- Body of a two-finger gripper. Datum: the roll axis, at the hub's end face; x forward, z up.
- Hub: 20 mm end, with a bearing's inner ring flush round it to 23.8 mm; four M2 screws on a 16 mm circle under one washer, 21.6 by 2 mm.
- Servo: case 58 by 28 by 34 mm, output upward at x 31, y +17 mm; its back at z −30 mm. M2.5 threads in the back and the inner flank.
- It turns a 3 mm toothed link at z 7 to 10 mm, which meshes with a twin pivoting at x 31, y −17 mm.
- Two outer links pivot at x 17, y ±35 mm; their forks pass above and below ±34.5 mm.
- All pivots except the servo's are grooved pins, 4 by 20 mm, whose ridges stand to 4.25 mm on one half of the length.
- Loads: 0.5 kg held 195 mm ahead; up to 235 N between the teeth, if only one finger is blocked.
- A 3 mm lead with its plug enters from behind.
- 1 a year.

With their pressure angle of 20°, the teeth push one pivot forward and the other back with up to 235 N, and the two apart with 86 N, so what matters is a stiff path between servo and idle pivot. Plates and spacers would need many screws in a small box. Sintered PA12 makes floor, lid, back and lugs in one piece.

The floor is 4 mm and carries the servo's back. A 5 mm spine joins floor, back and lid and is screwed to the servo's flank. A web ties the idle pivot's lower lug to that spine. The lugs hold the pin on both sides of the link, with 0.5 mm of play each way.

The whole is 68 mm high, so the outer links' forks pass. Printed holes are too rough for a pressed pin, so the seats are reamed to 3.96 mm. The lid has a 21 mm hole over the servo's horn for its screws. The washer slides in from the side through a slot, and a 13 mm hole in the back passes the plug.

The part in CadQuery (millimetres):

```python
"""Palm. x counts from the wrist's pitch axis, 79 mm behind the brief's datum. The palm's left is +y."""

import cadquery as cq

SIDES = (-1, 1)
SHEET = 2
PLATE = 3
CLEAR = {2: 2.2, 2.5: 2.9}
SMALL_W = 28
SMALL_H = 34
SMALL_HORN = 3
SMALL_PCD = 16
SMALL_BACK_HOLES = [(u, v) for u in (-6, 6) for v in (-8, 8)]
SMALL_SIDE_HOLES = [(u, w) for u in (10, 24) for w in (-26, -8)]
RING_H = 11
HUB_COLLAR = 23
HUB_WALL = 5.5
HUB_WASHER_D = 21.6
WRIST_WEB = 34
PALM_X, PALM_END, PALM_H, PALM_DECK, PALM_LID = WRIST_WEB + SMALL_H + RING_H, 150, 34, 4, 2
PALM_VIA, PALM_VIA_D, PALM_SPINE = (-12, -20), 13, 5
MODULE = 2
TEETH = 17
GEAR_X = 110
GEAR_Y = MODULE * TEETH / 2
OUTER_X = 96
OUTER_Y = 35
GRIP_SERVO_Z = PALM_DECK - PALM_H + SMALL_H
GEAR_Z = GRIP_SERVO_Z + SMALL_HORN
PIN_SEAT = 3.96
LINK_PLAY = 0.5
KNUCKLE_R = 4.6
LUG_H = 9


def block(x0, x1, y0, y1, z0, z1):
    return (
        cq.Workplane("XY")
        .box(abs(x1 - x0), abs(y1 - y0), abs(z1 - z0))
        .translate(((x0 + x1) / 2, (y0 + y1) / 2, (z0 + z1) / 2))
    )


def rounds(plane, points, d, start, end):
    """Cylinders along the plane's normal, from start to end."""
    return cq.Workplane(plane).workplane(offset=start).pushPoints(points).circle(d / 2).extrude(end - start)


GRIP_SERVO_SCREWS = [(GEAR_X + u, GEAR_Y + v) for u, v in SMALL_BACK_HOLES]
GRIP_FLANK_SCREWS = [(GEAR_X + u, GRIP_SERVO_Z + w) for u, w in SMALL_SIDE_HOLES]
LUGS = ((GEAR_Z - LINK_PLAY - LUG_H, GEAR_Z - LINK_PLAY), (GEAR_Z + PLATE + LINK_PLAY, GEAR_Z + PLATE + LINK_PLAY + LUG_H))
KNUCKLE_H, PALM_PIVOTS = 14, [(OUTER_X, s * OUTER_Y) for s in SIDES]

back, wide, flank_ = PALM_X + 1, OUTER_Y - 4, GEAR_Y - SMALL_W / 2
hub_face = PALM_X + HUB_WALL

palm = block(back, hub_face, -OUTER_Y, OUTER_Y, -PALM_H, PALM_H).edges("|X").fillet(6)
palm = palm.union(rounds("YZ", [(0, 0)], HUB_COLLAR, PALM_X, back))

for s, t in zip(SIDES, (PALM_DECK, PALM_LID)):
    palm = palm.union(block(back + 1, PALM_END, -wide, wide, s * (PALM_H - t), s * PALM_H).edges("|Z").fillet(2))
    palm = palm.union(rounds("XY", PALM_PIVOTS, 2 * KNUCKLE_R, s * PALM_H, s * (PALM_H - KNUCKLE_H)))
    for v in SIDES:
        palm = palm.union(block(back + 2, OUTER_X, v * (wide - 2), v * (OUTER_Y + 1), s * (PALM_H - KNUCKLE_H), s * PALM_H))

for low, high in LUGS:
    palm = palm.union(block(back + 2, GEAR_X + 6, -GEAR_Y - 7, -GEAR_Y + 6, low, high).edges("|Z and >X").fillet(6))

# a spine ties floor, back and lid to the servo's flank, and a web ties the lower lug to the spine
top, rim = GEAR_Z - 1, PALM_H - 1
spine = (
    cq.Workplane("XZ", origin=(0, flank_, 0))
    .polyline([
        (back + 1, -rim),
        (PALM_END - 8, -rim),
        (PALM_END - 8, top),
        (OUTER_X, top),
        (OUTER_X, top + 10),
        (GEAR_X, rim),
        (back + 1, rim),
    ])
    .close()
    .extrude(PALM_SPINE)
    .edges("|Y").edges(">X").edges(">Z")
    .fillet(6)
)
palm = palm.union(spine)
palm = palm.union(block(back + 1, GEAR_X + 6, -GEAR_Y, flank_, LUGS[0][0], -LUGS[0][0]))

# the washer slides in from the left
washer_end = hub_face + SHEET + 0.4
palm = palm.cut(rounds("YZ", [(0, 0)], HUB_WASHER_D + 1, hub_face, washer_end))
palm = palm.cut(block(hub_face, washer_end, 0, flank_, -HUB_WASHER_D / 2 - 0.5, HUB_WASHER_D / 2 + 0.5))

palm = palm.cut(rounds("XZ", GRIP_FLANK_SCREWS, CLEAR[2.5], -flank_, PALM_SPINE - flank_))
palm = palm.cut(rounds("XY", PALM_PIVOTS, PIN_SEAT, -PALM_H, PALM_H))
palm = palm.cut(rounds("XY", [(GEAR_X, -GEAR_Y)], PIN_SEAT, LUGS[0][0], LUGS[1][1]))
palm = palm.cut(rounds("XY", [(GEAR_X, -GEAR_Y)], 6, PALM_H - PALM_DECK, PALM_H))
palm = palm.cut(rounds("XY", [(GEAR_X, GEAR_Y)], 21, PALM_H - PALM_DECK, PALM_H))

palm_screws = (
    cq.Workplane("YZ", origin=(PALM_X, 0, 0))
    .polarArray(SMALL_PCD / 2, 45, 360, 4)
    .circle((CLEAR[2] + 0.2) / 2)
    .extrude(HUB_WALL)
)
palm = palm.cut(palm_screws)
palm = palm.cut(rounds("XY", GRIP_SERVO_SCREWS, CLEAR[2.5], -PALM_H, PALM_DECK - PALM_H))
palm = palm.cut(rounds("YZ", [PALM_VIA], PALM_VIA_D, back, back + HUB_WALL))  # cable way

pocket = block(OUTER_X + 8, PALM_END - 3, 3 - wide, flank_ - PALM_SPINE - 2, PALM_LID - PALM_H, PALM_DECK - PALM_H)
palm = palm.cut(pocket.edges("|Z").fillet(3))

result = palm
```
